A servo motor and its gearbox need a piece that joins them and keeps their shafts in line. Take the motor's flange face as zero. The motor has a 110 mm pilot, 3.5 mm high, a flange 140 mm square and 17 mm thick, and four M10 by 30 screws coming through it on the diagonals of a 165 mm circle. The gear housing's face lies at 16 mm. It has an 80 H7 recess, 3.5 mm deep, and four M6 threads on the diagonals of a 125 mm circle.

Inside, a clamp ring 60 mm across turns with the shaft between 4 and 17 mm. Its screw must be reached from below with a 5 mm hexagon key, 16.3 mm beside the axis and 10.5 mm from zero, and the way in must close against coolant. The peak reaction is 27 Nm. The yearly need is 400.

Centring matters more than strength here, so both registers are turned: a 110 H7 recess, 4 mm deep, for the motor and an 80 h7 spigot, 3 mm high, for the housing. Each is drawn with 0.02 mm of play. 6061 plate is light and machines quickly; outline and holes are milled afterwards.

The body is 16 mm thick and 140 mm square, like the flange. The M10 screws reach 13 mm into its threads. The M6 heads sink into counterbores 7 mm deep, so they stay below the motor's face and still clamp 9 mm of metal.

A 68 mm bore leaves 4 mm round the turning clamp ring. The key passes a 6.8 mm hole from the lower edge, whose outer 11 mm is opened for an M8 plug. That leaves 1.5 mm of wall toward the gear housing, enough for a plug but not for a loaded screw.

The part in CadQuery (millimetres):

```python
"""Adapter."""

import math
import cadquery as cq

X_HOUSING = 16
X_HUB = 4
LEAD_IN = 0.5
SLIP = 0.02
CLEAR = {3: 3.4, 4: 4.5, 5: 5.5, 6: 6.6, 8: 9, 10: 11, 12: 13, 16: 17}
COUNTERBORE = {4: 8, 5: 9.5, 6: 11}


def ring_of(radius, angles):
    """Points on a circle, at angles from +x."""
    return [(radius * math.cos(math.radians(a)), radius * math.sin(math.radians(a))) for a in angles]


DIAGONALS = (45, 135, 225, 315)
FLANGE_W = 140
PILOT_D = 110
PILOT_H = 3.5
FLANGE_HOLES = ring_of(165 / 2, DIAGONALS)
CLAMP_W = 13
CLAMP_SCREW_X = 16.3
X_CLAMP_SCREW = X_HUB + CLAMP_W / 2
ADAPTER_R, ADAPTER_EDGE_R = 15, 2
ADAPTER_SPIGOT, ADAPTER_BORE, ADAPTER_HOLES, ADAPTER_SEAT = (80, 3), 68, ring_of(62.5, DIAGONALS), 7

top = X_HOUSING + ADAPTER_SPIGOT[1]
recess_r = (PILOT_D + SLIP) / 2
recess_h = PILOT_H + 0.5
bore_r = ADAPTER_BORE / 2

spigot = (
    cq.Workplane("XY", origin=(0, 0, X_HOUSING))
    .circle((ADAPTER_SPIGOT[0] - SLIP) / 2)
    .extrude(ADAPTER_SPIGOT[1])
    .faces(">Z")
    .edges()
    .chamfer(LEAD_IN)
)

# the recess, H7 on its size, centres the motor's pilot
bore = (
    cq.Workplane("XZ")
    .polyline(
        [
            (0, 0),
            (recess_r + LEAD_IN, 0),
            (recess_r, LEAD_IN),
            (recess_r, recess_h),
            (bore_r + LEAD_IN, recess_h),
            (bore_r, recess_h + LEAD_IN),
            (bore_r, top - LEAD_IN),
            (bore_r + LEAD_IN, top),
            (0, top),
        ]
    )
    .close()
    .revolve(360, (0, 0, 0), (0, 1, 0))
)

adapter = (
    cq.Workplane("XY")
    .box(FLANGE_W, FLANGE_W, X_HOUSING, centered=(True, True, False))
    .edges("|Z")
    .fillet(ADAPTER_R)
    .faces(">Z")
    .edges()
    .fillet(ADAPTER_EDGE_R)
    .union(spigot)
    .cut(bore)
)

adapter = (
    adapter.copyWorkplane(cq.Workplane("XY", origin=(0, 0, X_HOUSING)))
    .pushPoints(FLANGE_HOLES)
    .hole(10)
)

# screws from below
adapter = (
    adapter.copyWorkplane(cq.Workplane("YX"))
    .pushPoints(ADAPTER_HOLES)
    .cboreHole(CLEAR[6], COUNTERBORE[6], ADAPTER_SEAT)
)

# way in for the clamp's key
adapter = (
    adapter.copyWorkplane(cq.Workplane("XZ", origin=(0, -FLANGE_W / 2, 0)))
    .pushPoints([(CLAMP_SCREW_X, X_CLAMP_SCREW)])
    .cboreHole(6.8, 8, 11, depth=48)
)

result = adapter
```
